- Job: roll control on the left wing of a small camera airplane, hinged by tape 16 mm wide along its top edge.
- Datum: middle of the hinge line, on the top face. y runs aft along that face.
- The wing's opening is 226 mm long. Its wall stands 0.6 mm ahead of the hinge line, square to the top face.
- The wing is 8.9 mm deep at the hinge and 3 mm at its trailing edge, 30.5 mm aft. The surface continues that shape.
- A control horn sits underneath, 21.6 mm inboard of the datum, its base starting 5.3 mm aft. Its spike is 2 mm thick, 7 mm long and 2.2 mm deep, from 1.5 mm behind the base's front.
- Throw ±20°.
- Air load up to 0.06 N m about the hinge; the stalled servo gives 0.28 N m.
- Grass landings.
- 3,000 a year.

The surface has to fill the wing's outline, swing 20° each way and weigh next to nothing. Moulded polypropylene foam at 45 g/L makes 1.6 g of it, and with its film skin it weighs about 3.1 g.

It is a plain wedge, 8 mm deep behind its front face and 3 mm at the rear, which is as thin as I let the beads go. The front face is cut back at 28° from the taped edge. At 20° down that leaves about 15° before foam meets foam. A square front would jam at about 8°.

It is 224 mm long at the top, so each end clears the opening by 1 mm, and by slightly more below because of the draft. A slot in the underside takes the horn's spike with a 0.05 mm glue line, so the horn's place is set by the moulding and not by the builder's eye.

Bare foam would be too soft in twist. Its shear modulus is about 4 MPa and the section's torsion constant about 1,700 mm⁴. The full air load is 0.27 N mm on each mm of length, and the outer end lies 126 mm beyond the horn's base. That end would twist by 0.27 × 126² / (2 × 4 × 1,700) = 0.32 rad, or 18°, which is nearly the whole throw. So the moulding gets a skin of 0.05 mm polyester film, glued on all round the section with a spray contact adhesive that holds on polypropylene. It is lapped 8 mm underneath, behind the horn, trimmed flush at the ends and cut out only under the horn. The film encloses 159 mm² and is 68 mm round, so its torsion constant is 4 × 159² × 0.05 / 68 = 74 mm⁴. With the film's shear modulus of about 1,500 MPa, the outer end twists by 0.27 × 126² / (2 × 1,500 × 74) = 0.019 rad, or about 1°. Film and glue add about 1.5 g.

The part in build123d (millimetres):

```python
"""Aileron left."""

import math
from collections import namedtuple
from build123d import *

DRAFT = 1.5
GLUE = 0.05  # bond line
FIN_EDGE_Y, FIN_EDGE_Z, FIN_SWEEP, FIN_EDGE_HALF = 736, 80, 0.25, 1.2
FIN_WEDGE = 36
FIN_WEDGE_HALF = 7.2
RUDDER_CHORD = 25
RUDDER_Z = (79, 169.5)
WING_LE = 208
WING_TE = 360
WING_Z = 111
WING_EDGE = 3  # trailing edges, the least that the beads fill
AIRFOIL = [(0.74, 10.6), (0.55, 15.5), (0.35, 18), (0.2, 17.2), (0.1, 14.3), (0.035, 10.2), (0.005, 6.7), (0, 4.8), (0.008, 2.6), (0.035, 0.8), (0.1, 0)]
AILERON_X, AILERON_Y, AILERON_END_GAP = (132, 358), 330, 1
STAB_TOP = 207.5
ELEVATOR_Y = 752
ELEVATOR_T = 6
ELEVATOR_PLAN = [(150, 0), (152, 24, 3), (0, 31.5)]  # half outline from the hinge line
HINGE_GAP = 0.6
AILERON_THROW, ELEVATOR_THROW, RUDDER_THROW = 20, 20, 22
ARM_R, ARM_T, ARM_TOP = 13, 1.5, 8
AILERON_SERVO, ELEVATOR_SERVO, RUDDER_SERVO, TAIL_SERVO_X = (217, 270, 117), (712, 179.5), (674, 107), 11
ROD_JOG = 2.2
HORN_T = 2
HORN_HOLE = (-5, 14)
HORN_SPIKE = (1.5, 8.5, 2.2)
STOPPER_CROSS = 1.8
STOPPER_PLAY = 0.25


def sin(degrees):
    return math.sin(math.radians(degrees))


def cos(degrees):
    return math.cos(math.radians(degrees))


def tan(degrees):
    return math.tan(math.radians(degrees))


def fin_edge(z):
    return FIN_EDGE_Y + FIN_SWEEP * (z - FIN_EDGE_Z)


Flap = namedtuple("Flap", "chord thick edge bevel")  # thickness at the hinge line and at the edge; angle of the hinge's V
WING_SLOPE = math.degrees(math.atan((AIRFOIL[0][1] - WING_EDGE) / ((1 - AIRFOIL[0][0]) * (WING_TE - WING_LE))))
AILERON_H = WING_EDGE + (WING_TE - AILERON_Y) * tan(WING_SLOPE)
AILERON = Flap((WING_TE - AILERON_Y) / cos(WING_SLOPE), AILERON_H / cos(WING_SLOPE), WING_EDGE / cos(WING_SLOPE), 28)
ELEVATOR = Flap(ELEVATOR_PLAN[-1][1], ELEVATOR_T, WING_EDGE, 28)
FIN_SLOPE = (FIN_WEDGE_HALF - FIN_EDGE_HALF) / FIN_WEDGE
FIN_ANGLE = math.degrees(math.atan(FIN_SLOPE * math.hypot(1, FIN_SWEEP)))
RUDDER_HALF = FIN_EDGE_HALF + RUDDER_CHORD * FIN_SLOPE
RUDDER = Flap(RUDDER_CHORD * FIN_SLOPE / sin(FIN_ANGLE), *(h / sin(FIN_ANGLE) * tan(2 * FIN_ANGLE) for h in (RUDDER_HALF, FIN_EDGE_HALF)), 38)
RUDDER_MID = sum(RUDDER_Z) / 2
AILERON_LENGTH = AILERON_X[1] - AILERON_X[0] - 2 * AILERON_END_GAP
RUDDER_HINGE = Plane((RUDDER_HALF, fin_edge(RUDDER_MID) - RUDDER_CHORD, RUDDER_MID), x_dir=(0, -FIN_SWEEP, -1), z_dir=(1, FIN_SLOPE, -FIN_SLOPE * FIN_SWEEP))
ELEVATOR_HINGE = Plane((0, ELEVATOR_Y, STAB_TOP), x_dir=(1, 0, 0), z_dir=(0, 0, 1))


def aileron_hinge(side):
    return Plane((side * sum(AILERON_X) / 2, AILERON_Y, WING_Z + AILERON_H), x_dir=(1, 0, 0), z_dir=(0, sin(WING_SLOPE), cos(WING_SLOPE)))


def flap_heel(flap):
    """Where the V of the hinge meets the untaped face, and that face's slope."""
    slope = (flap.thick - flap.edge) / flap.chord
    depth = (flap.thick - slope * HINGE_GAP) / (1 + slope * tan(flap.bevel))
    return HINGE_GAP + depth * tan(flap.bevel), -depth, slope


def horn_seat(flap, station):
    """The plane of a horn's base on its surface: y aft, z out of the foam."""
    y, z, slope = flap_heel(flap)
    return Plane(Vector(station, y, z) + Vector(0, 1, slope).normalized() * 0.5, x_dir=(-1, 0, 0), z_dir=(0, slope, -1))


Linkage = namedtuple("Linkage", "name hinge flap throw station servo arm horn rod stopper eye pin reach")


def linkage(name, hinge, flap, throw, servo, arm_way, stopper_way):
    """Places arm, rod, stopper and horn between a servo and its surface. The rod runs square to the hinge."""
    out, stopper_way = servo.z_dir, Vector(stopper_way).normalized()
    arm = Plane(servo.origin, x_dir=arm_way, z_dir=out)
    eye = arm.from_local_coords((ARM_R, 0, ARM_TOP - ARM_T / 2))
    stand_off = HORN_T / 2 + STOPPER_PLAY
    station = (eye + out * ROD_JOG - stopper_way * (stand_off + STOPPER_CROSS) - hinge.origin).dot(hinge.x_dir)
    horn = Plane(hinge.location * horn_seat(flap, station).location)
    pin = horn.from_local_coords((0, *HORN_HOLE))
    span = pin + stopper_way * (stand_off + STOPPER_CROSS) - eye
    normal = span.cross(out).normalized()
    way = span.normalized().rotate(Axis((0, 0, 0), normal), -math.degrees(math.asin(ROD_JOG / span.length)))
    rod, stopper = Plane(eye, x_dir=way, z_dir=normal), Plane(pin + stopper_way * stand_off, x_dir=way, z_dir=stopper_way)
    return Linkage(name, hinge, flap, throw, station, servo, arm, horn, rod, stopper, eye, pin, span.dot(way))


LINKAGES = LEFT, RIGHT, PITCH, YAW = [
    *(linkage(name, aileron_hinge(s), AILERON, AILERON_THROW, Plane((s * AILERON_SERVO[0], *AILERON_SERVO[1:]), x_dir=(0, -1, 0), z_dir=(s, 0, 0)), (0, 0, -1), (s, 0, 0))
      for name, s in (("left aileron", 1), ("right aileron", -1))),
    linkage("elevator", ELEVATOR_HINGE, ELEVATOR, ELEVATOR_THROW, Plane((TAIL_SERVO_X, *ELEVATOR_SERVO), x_dir=(0, 1, 0), z_dir=(1, 0, 0)), (0, 0, 1), (1, 0, 0)),
    linkage("rudder", RUDDER_HINGE, RUDDER, RUDDER_THROW, Plane((-TAIL_SERVO_X, *RUDDER_SERVO), x_dir=(0, 1, 0), z_dir=(-1, 0, 0)), (0, FIN_SWEEP, 1), (0, FIN_SWEEP, 1))]


def outline(points, grow=0.0, seats=()):
    """A closed outline through (u, v) or (u, v, radius), moved outward by grow, but for the sides listed as seats."""
    corners = [Vector(p[0], p[1]) for p in points]
    turn = math.copysign(1, sum(a.cross(b).Z for a, b in zip(corners, corners[1:] + corners[:1])))
    ways = [(b - a).normalized() for a, b in zip(corners, corners[1:] + corners[:1])]
    ends, edges = [], []
    for k, (corner, point) in enumerate(zip(corners, points)):
        a, b = ways[k - 1], ways[k]
        moves = [0 if side % len(points) in seats else grow for side in (k - 1, k)]
        corner += (a * moves[1] - b * moves[0]) * (turn / a.cross(b).Z)
        half, radius = a.get_angle(b) / 2, point[2] if len(point) > 2 else 0
        ends.append((corner - a * radius * tan(half), corner + (b - a).normalized() * radius * (1 / cos(half) - 1), corner + b * radius * tan(half)))
    for k, (start, middle, end) in enumerate(ends):
        edges.append(Edge.make_line(ends[k - 1][2], start))
        if (end - start).length > 1e-6:
            edges.append(Edge.make_three_point_arc(start, middle, end))
    return Wire(edges)


def drafted(points, true_at, wide_at, plane=Plane.YZ, draft=DRAFT, seats=()):
    """A prism along the plane's normal that has the size of points at true_at and widens by the draft toward wide_at."""
    grow = abs(wide_at - true_at) * tan(draft)
    return Solid.make_loft([plane.offset(w) * outline(points, g, seats) for w, g in ((true_at, 0), (wide_at, grow))], ruled=True)


def oblong(u0, u1, v0, v1, radius=0.0, play=0.0):
    return [(u0 - play, v0 - play, radius), (u1 + play, v0 - play, radius), (u1 + play, v1 + play, radius), (u0 - play, v1 + play, radius)]


flap = AILERON
plan = oblong(-AILERON_LENGTH / 2, AILERON_LENGTH / 2, -1, AILERON.chord, play=-0.2)
station = LEFT.station

heel_y, heel_z, slope = flap_heel(flap)
slot_y = [horn_seat(flap, station).from_local_coords((0, y, z)) for y in HORN_SPIKE[:2] for z in (0, -HORN_SPIKE[2])]
with BuildPart() as surface:
    with BuildSketch(Plane.YZ):
        Polygon((HINGE_GAP, 0), (heel_y, heel_z), (flap.chord + 1, slope - flap.edge), (flap.chord + 1, 0), align=None)
    extrude(amount=max(abs(p[0]) for p in plan) + 2, both=True)
    add(drafted(plan, -flap.thick, 1, Plane.XY), mode=Mode.INTERSECT)
    front, back = min(p.Y for p in slot_y) - GLUE, max(p.Y for p in slot_y) + GLUE
    with BuildSketch(Plane.YZ.offset(station)):
        roof = lambda y: slot_y[1].Z + slope * (y - slot_y[1].Y) + GLUE
        Polygon((front - 0.2, -flap.thick), (back + 0.2, -flap.thick), (back, roof(back)), (front, roof(front)), align=None)
    extrude(amount=HORN_T / 2 + GLUE, both=True, mode=Mode.SUBTRACT)

# The polyester film, 0.05 thick, is glued round the moulding and not drawn
result = surface.part
```
